A sleeve that carries a worm shaft must be free to turn 80° in its iron housing but not to move outward under 620 N of thrust. The sleeve is 37.96 mm in diameter, with a square groove 8.5 mm wide and 32 mm in diameter at the bottom. Its axis lies 34 mm below a flat pad. A slot in the pad, 7.82 mm wide, 18 mm long and 20 mm deep with 3 mm corner radii, opens into the groove; its middle is 3 mm to one side of the sleeve's axis. An M4 tapped hole lies 17.5 mm from that axis on the same side, in line with the slot. The part sits in oil, must come out for service, and is needed 600 times a year.

Only a flat face in the groove is needed, so this is a T-shaped piece laser-cut from mild steel plate. Both faces are then ground to 7.8 mm, which leaves 0.02 mm in the slot, and it is blackened.

The blade is 12 mm wide, the straight part of the 18 mm slot, so its square corners never meet the slot's rounded ones. It reaches 17.6 mm below the pad and stops 0.4 mm above the groove's bottom, so it cannot bind the sleeve. The lap on the groove's wall is about 24 mm², and 620 N gives 26 MPa there, low enough for mild steel that slides only when the sleeve is swung.

A 4 mm high arm rests on the pad and sets the depth. It reaches out to one side for a single M4 screw in a 4.5 mm hole. The slot takes the thrust; the screw only keeps the piece from lifting.

The model, in FreeCAD:

```python
"""Keeper, lying on its side: Y points up from the pad, X is measured from the sleeve's axis, and Z runs outward along the sleeve."""

import FreeCAD as App
import Part
from FreeCAD import Vector

BOSS_Z = 50
PAD_Z = 84
KEEPER_T = 7.8
GROOVE_D = 32
KEEPER_BLADE = (-9, 3)
KEEPER_ARM = (-21.5, 7)
KEEPER_H = 4
KEEPER_SCREW_Y = -17.5
KEEPER_M = 4
CLEAR = {4: 4.5, 5: 5.5, 10: 11}  # ISO 273


def keeper_outline():
    (a, b), (c, d), end = KEEPER_BLADE, KEEPER_ARM, BOSS_Z + GROOVE_D / 2 + 0.4 - PAD_Z
    corners = [(a, end), (b, end), (b, 0), (d, 0), (d, KEEPER_H), (c, KEEPER_H), (c, 0), (a, 0), (a, end)]
    return Part.Face(Part.makePolygon([Vector(x, y, 0) for x, y in corners]))


blank = keeper_outline()
keeper = blank.extrude(Vector(0, 0, KEEPER_T))

# the two top edges at the ends of the arm, across its thickness
arm_edges = [
    e for e in keeper.Edges
    if abs(e.CenterOfMass.y - KEEPER_H) < 0.01 and abs(e.CenterOfMass.z - KEEPER_T / 2) < 0.01
]
keeper = keeper.makeFillet(1, arm_edges)

screw_hole = Part.makeCylinder(
    CLEAR[KEEPER_M] / 2, KEEPER_H, Vector(KEEPER_SCREW_Y, KEEPER_H, KEEPER_T / 2), Vector(0, -1, 0)
)
keeper = keeper.cut(screw_hole)

result = keeper
Part.show(result)
```
